This lid closes a table tennis robot's base and carries a neck (0.5 kg head, 143 mm ahead), a feeder below and a 1.2 kg hopper; 20,000 a year. From the neck's axis (x left, y back, angles from x) and the lid's top, it meets a tub 164 wide from y -39.5 to 274 with 3.5 walls and posts at (±56, -17) and (±67.5, 222), 26 down; a neck socket with a 46.2 spigot and four M3 inserts at radius 26.3, the first at -13.8°; a feed bowl of radius 65 round (0, 186), its ears at radius 74.5 and 56, 136 and 221°, 31.3 down, and on it a 2.5 ball guide with an 8 mm spring from (72, 186) to (37, 194), 27 down; and a board with holes 106 x 50 apart round (-14, 72), 19.4 down. The hopper's 3.5 floor, notched 20.4 wide at y 256, has an M3 thumb screw at (-36, 117); a cable grommet (hole 14, panel 1.5) sits at (67, 46), and a clip for that cable is screwed on at (40, 13.5), 10 down.

Neck, hopper, feeder and board hang from or stand on this one piece, so I make it a single PC-ABS moulding: tough, and able to carry all the bosses in one shot. The plate is 3 mm thick. A skirt 2.5 mm deep, 0.4 mm inside the tub's wall, locates it.

The ball opening is a funnel, 134 x 138 mm at the top and nearly round, 129 mm across, at the bowl. Its walls also stiffen the plate where the opening weakens it. Two ribs, 6 mm deep, run across the plate beside the board.

Posts of 6 mm reach down to tub, board and bowl, each with a 2.35 mm pilot for 2.9 mm tapping screws. The thumb screw is used often, so it gets a metal insert. The insert's lug runs 16 mm down, so that it ends inside the funnel's wall. At 14 mm it would still stand up to 0.5 mm out of the wall, and that ledge would catch in the mould.

At the back a hook holds the hopper's floor with 0.3 mm play. A window under the hook lets the mould's core form it without a slide. Round the cable hole the plate is thinned to 1.5 mm for the grommet.

The part in FreeCAD (millimetres):

```python
"""Deck. The origin lies on the table under the neck's axis, so the lid's top is at z = 120."""

import math
import FreeCAD as App
import Part
from FreeCAD import Vector

FEED_Y = 186
ORBIT = 44.5
OUTLET_TURN = -math.degrees(math.asin(ORBIT / FEED_Y))  # the feed bowl's outlet aims at the neck's axis
WALL = 2.5
DECK_T = 3
TUB_WALL = 3.5
DRAFT = math.tan(math.radians(0.7))
PILOT = 2.35
CLEAR = 3.2
BOSS = 6
BOARD_T = 1.6
DECK_Z = 120
DECK_UNDER = DECK_Z - DECK_T
TUB_ROWS = [(2.5, -37.5, 252, 80), (100, -39.2, 274, 81.7), (DECK_UNDER, -39.5, 274.3, 82)]  # z, front, back, half width
TUB_CORNER = 24
TUB_POSTS, POST_TOP = [(-56, -17), (56, -17), (-67.5, 222), (67.5, 222)], 94
WELL_PLAN = (117, 255, 67, 20)  # front, back, half width, corner
DECK_CABLE, DECK_HOLE, DECK_PANEL = (67, 46), 14, 1.5  # a rubber grommet; the loom's plugs pass its hole
LOOM_CLIP = (40, 2)
CLIP_Z = 110
CLIP_W = 10
CLIP_REACH = 11.5
HOOK_Y, HOOK_W, HOOK_PLAY = 256, 20, 0.3
HOPPER_SCREW = (-36, 117)
INSERT_D = 4
INSERT_HOLE = 5.5
MAIN_AT = (-14, 72, 99)
MAIN_HOLES = [(x, y) for x in (-53, 53) for y in (-25, 25)]
HOPPER_WALL = 3.5
BOWL_R, BOWL_TOP = 65.3, 88.7
BOWL_EAR_R, BOWL_EAR_ANGLES = 74.5, (70, 150, 235)
SPRING_D = 8
GUIDE_SPRING = (70, 17, 93)  # it lies across the track ahead of the guide and turns late balls away
SOCKET_PILOT, SOCKET_SCREW_R = 46.2, 26.3


def cone(d, a, b, at=(0, 0), draft=1):
    """A post of diameter d at height a that narrows toward b; it widens if draft is negative."""
    h = abs(b - a)
    return Part.makeCone(d / 2, d / 2 - draft * DRAFT * h, h, Vector(*at, a), Vector(0, 0, math.copysign(1, b - a)))


def rod(d, a, b, at=(0, 0)):
    return Part.makeCylinder(d / 2, b - a, Vector(*at, a))


def block(x, y, z):
    return Part.makeBox(x[1] - x[0], y[1] - y[0], z[1] - z[0], Vector(x[0], y[0], z[0]))


def rect(u0, u1, v0, v1, z, gap=0):
    """A rectangle at height z, drawn in by gap."""
    u0, u1, v0, v1 = u0 + gap, u1 - gap, v0 + gap, v1 - gap
    return Part.makePolygon([Vector(u0, v0, z), Vector(u1, v0, z), Vector(u1, v1, z), Vector(u0, v1, z), Vector(u0, v0, z)])


def slab(sides, a, b):
    """The rectangle at height a, drafted toward b."""
    return Part.makeLoft([rect(*sides, a), rect(*sides, b, DRAFT * abs(b - a))], True, True)


def polar(r, angle):
    return r * math.cos(math.radians(angle)), r * math.sin(math.radians(angle))


def plan(z, front, back, half, corner, gap=0):
    """A rectangle with round corners, drawn in by gap."""
    x, y0, y1, r = half - gap, front + gap, back - gap, corner - gap
    k = r * (1 - math.sqrt(0.5))  # from a side to the middle of the corner's arc

    def p(u, v):
        return Vector(u, v, z)

    curves = [
        Part.LineSegment(p(r - x, y0), p(x - r, y0)),
        Part.Arc(p(x - r, y0), p(x - k, y0 + k), p(x, y0 + r)),
        Part.LineSegment(p(x, y0 + r), p(x, y1 - r)),
        Part.Arc(p(x, y1 - r), p(x - k, y1 - k), p(x - r, y1)),
        Part.LineSegment(p(x - r, y1), p(r - x, y1)),
        Part.Arc(p(r - x, y1), p(k - x, y1 - k), p(-x, y1 - r)),
        Part.LineSegment(p(-x, y1 - r), p(-x, y0 + r)),
        Part.Arc(p(-x, y0 + r), p(k - x, y0 + k), p(r - x, y0)),
    ]
    return Part.Wire([c.toShape() for c in curves])


FEEDER = App.Placement(Vector(0, FEED_Y, 0), App.Rotation(Vector(0, 0, 1), OUTLET_TURN))
BOWL_EARS = [polar(BOWL_EAR_R, a) for a in BOWL_EAR_ANGLES]
SOCKET_SCREWS = [polar(SOCKET_SCREW_R, OUTLET_TURN + 90 * k) for k in range(4)]
MAIN_SCREWS = [(MAIN_AT[0] + x, MAIN_AT[1] + y) for x, y in MAIN_HOLES]
CLIP_SCREW = LOOM_CLIP[0], LOOM_CLIP[1] + CLIP_REACH
DECK_BOSSES = ([(at, POST_TOP, POST_TOP + 12 if at[1] > WELL_PLAN[0] else DECK_UNDER + 0.8) for at in TUB_POSTS] + [(at, MAIN_AT[2] + BOARD_T, DECK_UNDER) for at in MAIN_SCREWS] + [(CLIP_SCREW, CLIP_Z, DECK_UNDER + 0.8)]
               + [(tuple(FEEDER.multVec(Vector(*at, 0)))[:2], BOWL_TOP, BOWL_TOP + 8.5) for at in BOWL_EARS])  # place, end, and floor of the pilot hole
FUNNEL_UNDER = BOWL_TOP + WALL + 0.5


def funnel(wall=0):
    r = BOWL_R - 0.8
    return Part.makeLoft([plan(FUNNEL_UNDER, FEED_Y - r, FEED_Y + r, r, r - 2, -wall), plan(DECK_Z - wall / 2, *WELL_PLAN, -wall)], True, True)


def spring_notch():
    x, y, z = GUIDE_SPRING
    return slab((ORBIT, x + 4, y - SPRING_D + 1, y + SPRING_D - 2), BOWL_TOP, z + SPRING_D - 2)


def hook_window():
    return block((-HOOK_W / 2 - 0.2, HOOK_W / 2 + 0.2), (HOOK_Y + 3, HOOK_Y + 8.2), (DECK_UNDER - 1, DECK_Z + HOPPER_WALL + HOOK_PLAY))


rim = TUB_ROWS[-1][1:]


def skirt(gap):
    return Part.Face(plan(DECK_UNDER - 2.5, *rim, TUB_CORNER, TUB_WALL + gap)).extrude(Vector(0, 0, 2.5))


deck = Part.Face(plan(DECK_UNDER, *rim, TUB_CORNER)).extrude(Vector(0, 0, DECK_T))
deck = deck.makeFillet(DECK_T - 0.5, [e for e in deck.Edges if e.CenterOfMass.z > DECK_Z - 0.01])

parts = [skirt(0.4).cut(skirt(2.2))]  # locates the deck in the tub
parts.append(funnel(DECK_T))
parts += [cone(BOSS, z, DECK_UNDER + 1, at, draft=-0.8) for at, z, _ in DECK_BOSSES]
parts += [slab((-72, 52, y - 0.9, y + 0.9), DECK_UNDER + 1, DECK_UNDER - 6) for y in (38, 104)]  # ribs
parts += [cone(2 * INSERT_D, DECK_UNDER - 4, DECK_UNDER + 1, HOPPER_SCREW, draft=-1), cone(CLIP_W - 1, CLIP_Z, DECK_UNDER + 1, CLIP_SCREW, draft=-1)]
deck = deck.multiFuse(parts).removeSplitter()

deck = deck.cut(funnel()).cut(spring_notch().transformed(FEEDER.toMatrix()))
deck = deck.fuse(cone(2 * INSERT_D, DECK_Z, DECK_Z - 16, HOPPER_SCREW, draft=-1).common(funnel(1)))  # the insert's lug stands out into the funnel, and ends inside its wall so that no ledge catches in the mould
deck = deck.cut([cone(PILOT, z, floor, at, draft=0.8) for at, z, floor in DECK_BOSSES])

deck = deck.fuse(slab((-HOOK_W / 2, HOOK_W / 2, HOOK_Y, HOOK_Y + 8), DECK_Z, DECK_Z + HOPPER_WALL + HOOK_PLAY + 2.2))
deck = deck.cut(hook_window())

holes = [rod(SOCKET_PILOT + 0.2, DECK_UNDER, DECK_Z)]
holes += [rod(CLEAR, DECK_UNDER, DECK_Z, at) for at in SOCKET_SCREWS]
holes += [rod(DECK_HOLE, DECK_UNDER, DECK_Z, DECK_CABLE), cone(DECK_HOLE + 4.6, DECK_UNDER, DECK_Z - DECK_PANEL, DECK_CABLE)]
holes.append(cone(INSERT_D, DECK_Z, DECK_Z - INSERT_HOLE, HOPPER_SCREW))
deck = deck.cut(holes)

result = deck.removeSplitter()
Part.show(result)
```
